This part carries all moving tools of an ironworker through a 36 mm stroke. Sizes: x from its middle, z from the floor, at top of stroke.

- Drive: block 180 square, 49.6 thick, shifting 18 each way at z 1088 between two wear plates 20 thick.
- Guides: pads 50.1 apart for the faces, in frame plates that end at z 1267; strips at x ±180 (z 355 to 735) and ±194 (z 1072 to 1244).
- Punch stem: x −278, z 1442, 353 kN upward.
- Notching blade: x 218 to 308, 50 wide, z 1407, 600 kN upward.
- Flat blade: 358 × 20, in the front face, back at z 462, 630 kN upward.
- Section blade: 290 × 226 × 25, flush in front from z 600; bars pass through.
- Pressing screw M20: x 284, z 836 to 882, 100 kN.
- Lifting eye M16: x −150, 1.5 t.

The notcher sets the material. Its load acts 93 outside the arm's root, which is 126 deep. At 72 thick that gives 600,000 × 93/(72 × 126²/6) = 290 N/mm²; at 50 thick it would be 420, before the corner adds its share. So I take quenched and tempered 42CrMo4, make this arm 72 thick and round its corner with R47.

Everything else is 50 thick, to run between the pads with 0.05 a side. The thick arm tapers out from z 1350 to about 1302, so it clears the frame even at the bottom of the stroke.

The drive window is 218 wide at its top: block, travel and 1 a side. Punch and notcher sit above it, so their load runs up its legs, and its lower corners sweep out from R24 into R70.

The plate is flame cut with stock all round, stress relieved and milled. The guided edges and faces are ground.

The part in FreeCAD (millimetres):

```python
"""Slide, drawn lying on its back: y is the height over the floor, the brief's z, and +z points to the front.
So on the standing slide UP leads to the front, DOWN to the rear, FRONT to the floor and REAR to the top.
"""

import math

import FreeCAD as App
import Part
from FreeCAD import Vector


def both(x, *heights):
    """Places at -x and +x, at each height."""
    return [(side * x, z) for z in heights for side in (-1, 1)]


def mirrored(side):
    """The corners of an outline about x = 0, from those of its right side."""
    return side + [(-x, *rest) for x, *rest in reversed(side)]


PITCH = {4: 0.7, 5: 0.8, 6: 1, 8: 1.25, 10: 1.5, 12: 1.75, 16: 2, 20: 2.5, 24: 3, 27: 2, 36: 2, 50: 1.5}
NIPPLE_D, NIPPLE_PITCH, NIPPLE_DEPTH = 10, 1, 8  # M10 x 1 for DIN 71412 nipples
GREASE_WAY_D = NIPPLE_D - NIPPLE_PITCH
TAP_DEPTH = {5: 10, 6: 12, 8: 18, 10: 20, 12: 24, 16: 30, 27: 34}  # of blind threads
DOWEL_GRIP = 0.02
CRANK = (0, 1070)
FRAME_LEFT = -310
FRAME_RIGHT = 329
STROKE = 36
THROW = STROKE / 2
SLIDE_T, SLIDE_HALF, YOKE_HALF, SLIDE_BOTTOM, SLIDE_TOP = 50, 180, 194, 400, 1533
SLIDE_FACE = SLIDE_T / 2
HEAD_X = (-300, 308)
NOSE_END, NOSE_Z, NOSE_SCREW_X = 305, (836, 882), 284
NOTCH_ARM_T, NOTCH_ARM_X, NOTCH_ARM_Z, NOTCH_ARM_BLEND = 72, 60, (1310, 1350), 60  # the notcher's arm is left thicker; it tapers out over the frame
BLOCK = 180
WEAR_T = 20
WEAR_SCREW_X = 70
YOKE_W = 218
YOKE_R = 24
EYE_X, EYE_SEAT_Z, EYE_SEAT_D = -150, 1528, 36
SLIDE_NIPPLE_Z, SLIDE_WAY_D, PLUG_DEPTH = 1318, 8.5, 14
RUN_PLAY = 0.1
ECCENTRIC_Z = CRANK[1] + THROW
YOKE_Z = [ECCENTRIC_Z + side * (BLOCK / 2 + RUN_PLAY / 2 + WEAR_T) for side in (-1, 1)]
PUNCH_X = -278
PUNCH_L = 60
PUNCH_TIP_Z = 1361
STEM_L = 21
STEM_STUD_D = 27
PUNCH_SEAT_Z = PUNCH_TIP_Z + PUNCH_L + STEM_L
NOTCH_SEAT_Z = 1407
NOTCH_SCREWS_X = (250, 276)
NOTCH_DOWELS_X = (229, 297)
TOOL_DOWEL = (12, 32)
DOWEL_SEAT = 18
SECTION_CORNER = 10
MOVING_HALF, MOVING_Z, MOVING_T = 145, (600, 826), 25
MOVING_SCREWS = both(124, 621, 805)
FLAT_BLADE_T = 20
UPPER_SEAT_Z = 462
UPPER_SCREW_Z = 418
UPPER_SCREWS = [(x, UPPER_SCREW_Z) for x in (-150, 0, 150)]
SLIDE_OUTLINE = [
    (-SLIDE_HALF, SLIDE_BOTTOM), (SLIDE_HALF, SLIDE_BOTTOM),
    (SLIDE_HALF, 800, 50), (240, NOSE_Z[0], 20), (NOSE_END, NOSE_Z[0]), (NOSE_END, NOSE_Z[1]), (235, NOSE_Z[1], 20), (YOKE_HALF, 918, 30),
    (YOKE_HALF, 1280), (170, 1340, 90), (170, NOTCH_SEAT_Z, 47), (HEAD_X[1], NOTCH_SEAT_Z), (HEAD_X[1], SLIDE_TOP, 10),
    (HEAD_X[0], SLIDE_TOP, 10), (HEAD_X[0], PUNCH_SEAT_Z), (-233, PUNCH_SEAT_Z, 62), (-SLIDE_HALF, 1395, 70),
    (-SLIDE_HALF, 1312, 60), (-YOKE_HALF, 1286), (-YOKE_HALF, 860, 60), (-SLIDE_HALF, 800, 60),
]
SLIDE_WINDOW = mirrored([(60, 616, 20), (116, 672, 50), (116, 715, 50), (80, 812, 35)])  # the sections pass through it
YOKE_RELIEF, YOKE_RELIEF_H, YOKE_RELIEF_R = 9, 32, 70  # the yoke's lower corners carry punch and notcher, and sweep out into its legs
YOKE_OUTLINE = mirrored([(YOKE_W / 2 - YOKE_RELIEF, YOKE_Z[0], YOKE_R), (YOKE_W / 2 + YOKE_RELIEF, YOKE_Z[0] + YOKE_RELIEF_H, YOKE_RELIEF_R), (YOKE_W / 2, YOKE_Z[1], YOKE_R)])
HOOD_TOP = 1538
UP = Vector(0, 0, 1)
DOWN = Vector(0, 0, -1)
FRONT = Vector(0, -1, 0)
REAR = Vector(0, 1, 0)
ON_YZ = App.Placement(Vector(0, 0, 0), App.Rotation(Vector(1, 1, 1), 120))  # turns x to y, y to z and z to x


def outline(points):
    """A face through corners (x, y) or (x, y, radius)."""
    corners = [Vector(p[0], p[1], 0) for p in points]
    bends = []  # one point for a sharp corner, three for an arc
    for i, corner in enumerate(corners):
        if len(points[i]) < 3:
            bends.append([corner])
            continue
        radius = points[i][2]
        back = (corners[i - 1] - corner).normalize()
        ahead = (corners[(i + 1) % len(corners)] - corner).normalize()
        half = back.getAngle(ahead) / 2
        reach = radius / math.tan(half)
        middle = corner + (back + ahead).normalize() * (radius / math.sin(half) - radius)
        bends.append([corner + back * reach, middle, corner + ahead * reach])
    edges = []
    for bend, following in zip(bends, bends[1:] + bends[:1]):
        if len(bend) == 3:
            edges.append(Part.Arc(*bend).toShape())
        edges.append(Part.LineSegment(bend[-1], following[0]).toShape())
    return Part.Face(Part.Wire(edges))


def oblong(x0, x1, y0, y1, radius=None):
    return outline([(x, y, radius) if radius else (x, y) for x, y in ((x0, y0), (x1, y0), (x1, y1), (x0, y1))])


def layer(face, z0, z1):
    """Extrudes a face from z0 to z1."""
    return face.translated(Vector(0, 0, z0)).extrude(Vector(0, 0, z1 - z0))


def at_level(points, z):
    return [(x, y, z) for x, y in points]


def drill(mouths, way, diameter, depth):
    return [Part.makeCylinder(diameter / 2, depth, Vector(*mouth), way) for mouth in mouths]


def holes(points, diameter, z0, z1):
    return drill(at_level(points, z0), UP, diameter, z1 - z0)


def tap(mouths, way, size):
    """Blind threads, with the tap drill three pitches deeper."""
    return (drill(mouths, way, size, TAP_DEPTH[size])
            + drill(mouths, way, round(size - PITCH[size], 1), TAP_DEPTH[size] + 3 * PITCH[size]))


def grease_way(mouths, way, depth):
    return drill(mouths, way, NIPPLE_D, NIPPLE_DEPTH) + drill(mouths, way, GREASE_WAY_D, depth)


def arm_taper(side, start):
    """Section of what is milled off one face of the slide, from a height up to the notcher's arm."""
    (foot, top), thick, free = NOTCH_ARM_Z, NOTCH_ARM_T / 2, 2 * NOTCH_ARM_T
    return [(z, side * y, *radius) for z, y, *radius in ((start, SLIDE_FACE), (foot, SLIDE_FACE, NOTCH_ARM_BLEND), (2 * top - foot, 2 * thick - SLIDE_FACE), (2 * top - foot, free), (start, free))]


slide = layer(outline(SLIDE_OUTLINE), -NOTCH_ARM_T / 2, NOTCH_ARM_T / 2)
for side in (-1, 1):
    slide = slide.cut(layer(oblong(FRAME_LEFT, NOTCH_ARM_X, 0, HOOD_TOP), *sorted((side * SLIDE_FACE, side * NOTCH_ARM_T))))
    slide = slide.cut(layer(outline(arm_taper(side, 0)), NOTCH_ARM_X, FRAME_RIGHT).transformed(ON_YZ.toMatrix()))
slide = slide.removeSplitter()
slide = slide.cut(layer(outline(YOKE_OUTLINE), -SLIDE_FACE, SLIDE_FACE))
slide = slide.cut(layer(oblong(-MOVING_HALF, MOVING_HALF, *MOVING_Z, SECTION_CORNER), SLIDE_FACE - MOVING_T, SLIDE_FACE))
slide = slide.cut(layer(outline(SLIDE_WINDOW), -SLIDE_FACE, SLIDE_FACE))
slide = slide.cut(layer(oblong(-SLIDE_HALF, SLIDE_HALF, SLIDE_BOTTOM, UPPER_SEAT_Z), SLIDE_FACE - FLAT_BLADE_T, SLIDE_FACE))
slide = slide.cut(holes(MOVING_SCREWS + UPPER_SCREWS, 12, -SLIDE_FACE, SLIDE_FACE))
slide = slide.cut(tap(at_level(both(WEAR_SCREW_X, YOKE_Z[1]), 0), REAR, 8))
slide = slide.cut(tap(at_level(both(WEAR_SCREW_X, YOKE_Z[0]), 0), FRONT, 8))
slide = slide.cut(drill([(EYE_X, SLIDE_TOP, 0)], FRONT, EYE_SEAT_D, SLIDE_TOP - EYE_SEAT_Z))
slide = slide.cut(tap([(EYE_X, EYE_SEAT_Z, 0)], FRONT, 16))
slide = slide.cut(tap([(PUNCH_X, PUNCH_SEAT_Z, 0)], REAR, STEM_STUD_D))
slide = slide.cut(tap([(x, NOTCH_SEAT_Z, 0) for x in NOTCH_SCREWS_X], REAR, 12))
slide = slide.cut(drill([(x, NOTCH_SEAT_Z, 0) for x in NOTCH_DOWELS_X], REAR, TOOL_DOWEL[0] - DOWEL_GRIP, DOWEL_SEAT + 2))
slide = slide.cut(drill([(NOSE_SCREW_X, NOSE_Z[0], 0)], REAR, 20, NOSE_Z[1] - NOSE_Z[0]))
slide = slide.cut(grease_way([(0, SLIDE_NIPPLE_Z, SLIDE_FACE)], DOWN, SLIDE_FACE + SLIDE_WAY_D))
slide = slide.cut(drill([(0, SLIDE_TOP, 0)], FRONT, SLIDE_WAY_D, SLIDE_TOP - ECCENTRIC_Z))  # grease way to the drive block, plugged at the top
slide = slide.cut(drill([(0, SLIDE_TOP, 0)], FRONT, 10, PLUG_DEPTH))

result = slide
Part.show(result)
```
